Seven of these wheels in a row show the reading of an hour meter, each moving the next higher one by a tenth of a turn per revolution and standing locked in between. They run on a 1.2 mm shaft at 4.1 mm pitch; beside it, 8.4 mm away, run eight-tooth pinions of module 0.6 and 3.1 mm tip radius, four of their teeth being short. Measured from the wheel's side toward the higher wheel, the pinion it drives reaches in to 1.43 mm with its long teeth and 0.48 mm with its short ones, and the pinion that drives it starts at 3.38 mm, with a 2.5 mm hub from 1.98 mm. A spring 3.7 mm across and 3.4 mm long presses the row with 0.07 N from a wall 0.7 mm outside the first wheel; numerals must be read from 0.7 m, at -10 to 50 °C, and 700,000 wheels are needed a year.

Reading distance asks for a large rim, and the pinion's hub stops it at 7.15 mm radius. The drum is therefore 14 mm across, which gives each numeral 4.4 mm of height. Between the two pinions it can only be 1.8 mm wide, so numerals are slim.

Acetal slides well on the steel shaft and moulds accurately. Along the axis come two driving teeth, a locking ring with one notch, the drum for hot-stamped numerals, and a twenty-tooth gear 0.6 mm wide. The long pinion teeth ride on the ring. Once a turn the driving teeth catch a short one, and the notch lets a long one through. The ring starts at 0.75 mm, clear of the short teeth.

The driving teeth lead the gear by 2° to make up for backlash. The wheel is cored to a 1.2 mm web, which saves weight and makes room for the spring. Its hub is 4.1 mm long, so the hubs alone set the pitch.

CAD program (CadQuery, mm):

```python
"""Digit wheel. The drum takes the hot-stamped numerals; the gear beside it is driven by a carry pinion."""

from math import acos, cos, degrees, pi, radians, sin, tan
import cadquery as cq

DRAFT = 0.5
SHAFT_D = 1.2
SHAFT_PLAY = 0.08
WHEEL_D = 14
RING_AT, DRUM_AT, GEAR_AT, WHEEL_W, HUB_OUT, RING_R = 0.75, 1.5, 3.3, 3.9, 0.2, 6.37
COUNT_M = 0.6
WHEEL_TEETH = 20
SHIFT = 0.3
COUNT_THIN = 0.05
CARRY_AHEAD = 2  # degrees by which a wheel's driving teeth lead its gear, to make up for the backlash
CORE_D, WEB, WHEEL_HUB = 8.4, 1.2, 3
TOOTH = 360 / WHEEL_TEETH


def polar(r, angle):
    return r * cos(radians(angle)), r * sin(radians(angle))


def gear(module, count, shift, width, tip=None, thin=0.12):
    """Involute teeth of 20 degrees, the first on +x, thinned by so many modules for backlash."""
    r, alpha = module * count / 2, radians(20)
    base, root, tip = r * cos(alpha), r - module * (1.25 - shift), tip or r + module * (1 + shift)
    thick = module * (pi / 2 + 2 * shift * tan(alpha) - thin)
    foot = max(base, root)
    flank = [
        (p, degrees(thick / 2 / r + tan(alpha) - alpha - tan(acos(base / p)) + acos(base / p)))
        for p in (foot, (foot + tip) / 2, tip)
    ]
    (_, at_foot), (middle, at_middle), (_, at_tip) = flank

    s = cq.Workplane("XY").moveTo(*polar(root, -at_foot))
    for a in (360 * k / count for k in range(count)):
        if foot > root:
            s = s.lineTo(*polar(foot, a - at_foot))
        s = (
            s.threePointArc(polar(middle, a - at_middle), polar(tip, a - at_tip))
            .threePointArc(polar(tip, a), polar(tip, a + at_tip))
            .threePointArc(polar(middle, a + at_middle), polar(foot, a + at_foot))
        )
        if foot > root:
            s = s.lineTo(*polar(root, a + at_foot))
        s = s.threePointArc(polar(root, a + 180 / count), polar(root, a + 360 / count - at_foot))
    return s.close().extrude(width)


def sector(half, width):
    points = [(0, 0), polar(WHEEL_D, -half), (WHEEL_D, 0), polar(WHEEL_D, half)]
    return cq.Workplane("XY").polyline(points).close().extrude(width)


def wheel_teeth(width):
    """Twenty teeth with a gap on +x, to be cut to the locking ring's diameter."""
    teeth = gear(COUNT_M, WHEEL_TEETH, -SHIFT, width, RING_R + 0.2, COUNT_THIN)
    return teeth.rotate((0, 0, 0), (0, 0, 1), TOOTH / 2)


def carry_wheel(rim, width, ahead=0):  # notch, driving teeth and coring
    """Gives a wheel the side that faces the next higher one, a locking ring with a notch between two driving teeth, and cores it out round its hub."""
    notch = sector(TOOTH / 2, DRUM_AT).cut(wheel_teeth(DRUM_AT))
    driving_teeth = wheel_teeth(RING_AT).intersect(sector(TOOTH, RING_AT))
    clearance = cq.Workplane("XY").circle(WHEEL_D / 2).extrude(RING_AT).cut(driving_teeth)
    core = cq.Workplane("XY").circle(CORE_D / 2).extrude(width - WEB, taper=DRAFT)
    hub = cq.Workplane("XY", origin=(0, 0, -HUB_OUT)).circle(WHEEL_HUB / 2).extrude(HUB_OUT + width)
    return (
        rim.cut(notch.rotate((0, 0, 0), (0, 0, 1), -ahead))
        .cut(clearance.rotate((0, 0, 0), (0, 0, 1), -ahead))
        .cut(core)
        .union(hub)
        .faces("<Z")
        .workplane(origin=(0, 0, 0))
        .hole(SHAFT_D + SHAFT_PLAY)
    )


gaps = (
    cq.Workplane("XY")
    .circle(WHEEL_D / 2)
    .extrude(WHEEL_W - GEAR_AT)
    .cut(wheel_teeth(WHEEL_W - GEAR_AT))
    .translate((0, 0, GEAR_AT))
)
drum = cq.Workplane("XY", origin=(0, 0, DRUM_AT)).circle(WHEEL_D / 2).extrude(GEAR_AT - DRUM_AT)
rim = (
    cq.Workplane("XY")
    .circle(RING_R)
    .extrude(WHEEL_W)
    .rotate((0, 0, 0), (0, 0, 1), 180)
    .cut(gaps)
    .union(drum)
)

result = carry_wheel(rim, WHEEL_W, ahead=CARRY_AHEAD)
```
